A position switch on a welding fixture needs a housing for its 0.8 mm circuit board, whose parts stand up to 8.5 mm high, potted in resin; 6,000 a year. It stands on a flat machine face, the height datum, against the side of a 3 mm high rail, whose foot has a 0.3 mm radius, and the flush upright side of the bracket on it, which has an M3 thread at 14 mm height, 2 mm off the middle, for a 16 mm socket screw; a steel spatter shield rests on its top at 21.5 mm, leaves 33.2 mm of length and 14.0 mm of width, has a 17.5 × 8 mm window over the light guide, and snaps in with a bead that calls for a V groove 0.45 mm deep at 7.8 mm height. A 6 mm lead leaves one end at 9.5 mm height through a grommet made for a 7.8 mm hole in a 1.8 mm wall, and a light guide with a 3 mm square foot and a 5 × 5 × 1 mm head shows the lamp at the top.

Resin has to be poured in and the board laid in, so the case is a tub whose open side faces the bracket and the rail, which then cover it. It is moulded in flame-retardant PBT with 30% glass. The size is 32 × 21.5 × 13.7 mm, with 1.8 mm walls and 0.6° of draft from the open side.

The wall thins to 1.2 mm round the opening, and the step so formed is the board's ledge. A 6.2 mm boss brings the screw through the resin; its head sits 0.3 mm below the surface, clear of the shield. The screw hole is 3.6 mm, so the case can settle on the machine face before it is tightened. A sharp lower edge at the open side would meet the 0.3 mm radius at the rail's foot, which would hold the case up to 0.3 mm off the face when it is tight against the bracket. That edge therefore has a 0.4 mm chamfer along its whole length, which reaches 0.1 mm past the radius each way and leaves 0.8 mm of the rim's 1.2 mm.

Two features lie across the mould's opening direction and need slides: the grommet's hole in the end, and the lamp's recess in the top, 0.9 mm deep with a 3.2 mm square hole. A V groove along the outer side takes the shield's bead.

CAD program (FreeCAD, mm):

```python
"""Switch case. x runs along it from its middle, with the lead's end at -x; y is the height above the machine face; z runs inward from the open side."""

import FreeCAD as App
import Part
from FreeCAD import Vector
from math import cos, radians, sin, tan

MOULD_DRAFT, MOULD_R = 0.6, 0.5
CASE_L, CASE_H, CASE_W, CASE_R = 32, 21.5, 13.7, 1
CASE_WALL, CASE_RIM = 1.8, 1.2
FOOT_CHAMFER = 0.4  # clears the 0.3 mm radius at the rail's foot
BOARD_AT = 2
BOARD_T = 0.8
BOARD_PLAY = 0.2
CASE_SCREW_X, CASE_SCREW_Y, CASE_BOSS_D = -2, 14, 6.2
CASE_HOLE_D = 3.6  # lets the case settle on the machine face before its screw is tightened
M3_SINK_D = 6
CASE_SINK_L = 3.3
LAMP_X, LAMP_Z = 6, 6.7
LAMP_RECESS_L, LAMP_RECESS_W, LAMP_RECESS_H = 8, 7, 0.9
GUIDE_W = 3
LEAD_Y = 9.5
LEAD_Z = 7.1
GROMMET_NECK_D = 7.8
GROMMET_BEAD_L = 1
BRACKET_R = 0.8
SHIELD_T = 0.6
SHIELD_PLAY = 0.3
SHIELD_WALL, BEAD_FLANK, BEAD_ANGLE = 12.5, 1.7, 25
LEDGE_AT = BOARD_AT + BOARD_T
GROMMET_IN = CASE_WALL + GROMMET_BEAD_L
CATCH_Y = CASE_H + SHIELD_T / 2 - SHIELD_WALL - BEAD_FLANK * cos(radians(BEAD_ANGLE))
CATCH_DEPTH = BEAD_FLANK * sin(radians(BEAD_ANGLE)) + SHIELD_T / 2 * (1 / cos(radians(BEAD_ANGLE)) - 1) - SHIELD_PLAY
CATCH_HALF = CATCH_DEPTH / tan(radians(BEAD_ANGLE))


def case_outline(inset, z=0, draft=0):
    """The rounded outline at height z; draft moves it inward and tightens its corners."""
    r = CASE_R - draft
    x = CASE_L / 2 - inset - CASE_R
    y0, y1 = inset + CASE_R, CASE_H - inset - CASE_R
    up = Vector(0, 0, 1)
    return Part.Wire([
        Part.makeLine(Vector(-x, y0 - r, z), Vector(x, y0 - r, z)),
        Part.makeCircle(r, Vector(x, y0, z), up, 270, 360),
        Part.makeLine(Vector(x + r, y0, z), Vector(x + r, y1, z)),
        Part.makeCircle(r, Vector(x, y1, z), up, 0, 90),
        Part.makeLine(Vector(x, y1 + r, z), Vector(-x, y1 + r, z)),
        Part.makeCircle(r, Vector(-x, y1, z), up, 90, 180),
        Part.makeLine(Vector(-x - r, y1, z), Vector(-x - r, y0, z)),
        Part.makeCircle(r, Vector(-x, y0, z), up, 180, 270),
    ])


def drafted_block(inset, z, height):
    draft = height * tan(radians(MOULD_DRAFT))
    return Part.makeLoft([case_outline(inset, z), case_outline(inset, z + height, draft)], True, True)


def edges_at(shape, z):
    return [e for e in shape.Edges if abs(e.CenterOfMass.z - z) < 1e-4]


def screw_cone(radius, z, height):
    """A drafted cone on the screw's axis, widening inward."""
    return Part.makeCone(radius, radius + height * tan(radians(MOULD_DRAFT)), height, Vector(CASE_SCREW_X, CASE_SCREW_Y, z))


def case_room():
    """What the mould's core forms: the board's seat and the room behind it, round the screw boss."""
    sink_at = CASE_W - CASE_SINK_L
    room = Part.Face(case_outline(CASE_RIM)).extrude(Vector(0, 0, LEDGE_AT))
    room = room.fuse(drafted_block(CASE_WALL, LEDGE_AT, CASE_W - CASE_WALL - LEDGE_AT)).removeSplitter()
    room = room.cut(screw_cone(CASE_BOSS_D / 2, 0, CASE_W))
    room = room.cut(screw_cone(M3_SINK_D / 2 + CASE_RIM, sink_at - CASE_RIM, CASE_W))
    return room.makeFillet(MOULD_R, edges_at(room, CASE_W - CASE_WALL))


def catch_groove(face, height):
    """The V that the shield's bead snaps into, as (z, y) points, in the side at z = face."""
    return (face, height - CATCH_HALF), (face, height + CATCH_HALF), (face - CATCH_DEPTH, height)


def along_case(points):
    """A prism over the case's whole length, from its (z, y) points."""
    corners = [Vector(-CASE_L / 2, y, z) for z, y in points]
    return Part.Face(Part.makePolygon(corners + corners[:1])).extrude(Vector(CASE_L, 0, 0))


def lamp_opening():
    recess = Part.makeBox(LAMP_RECESS_L, LAMP_RECESS_H, LAMP_RECESS_W,
                          Vector(LAMP_X - LAMP_RECESS_L / 2, CASE_H - LAMP_RECESS_H, LAMP_Z - LAMP_RECESS_W / 2))
    guide_w, guide_h = GUIDE_W + BOARD_PLAY, CASE_WALL + LAMP_RECESS_H
    guide = Part.makeBox(guide_w, guide_h, guide_w,
                         Vector(LAMP_X - guide_w / 2, CASE_H - guide_h, LAMP_Z - guide_w / 2))
    return recess.fuse(guide).removeSplitter()


sink_at = CASE_W - CASE_SINK_L
case = drafted_block(0, 0, CASE_W)
case = case.makeFillet(BRACKET_R, edges_at(case, CASE_W))
case = case.cut(case_room())
case = case.cut(lamp_opening())
case = case.cut(along_case(catch_groove(CASE_W, CATCH_Y)))
# the lower edge of the open side; the cutter stands out past both faces
case = case.cut(along_case([(-FOOT_CHAMFER, 2 * FOOT_CHAMFER), (-FOOT_CHAMFER, -FOOT_CHAMFER), (2 * FOOT_CHAMFER, -FOOT_CHAMFER)]))
case = case.cut(screw_cone(CASE_HOLE_D / 2, 0, sink_at))
case = case.cut(screw_cone(M3_SINK_D / 2, sink_at, CASE_SINK_L))
case = case.cut(Part.makeCylinder(GROMMET_NECK_D / 2, GROMMET_IN, Vector(-CASE_L / 2, LEAD_Y, LEAD_Z), Vector(1, 0, 0)))

result = case.removeSplitter()
Part.show(result)
```
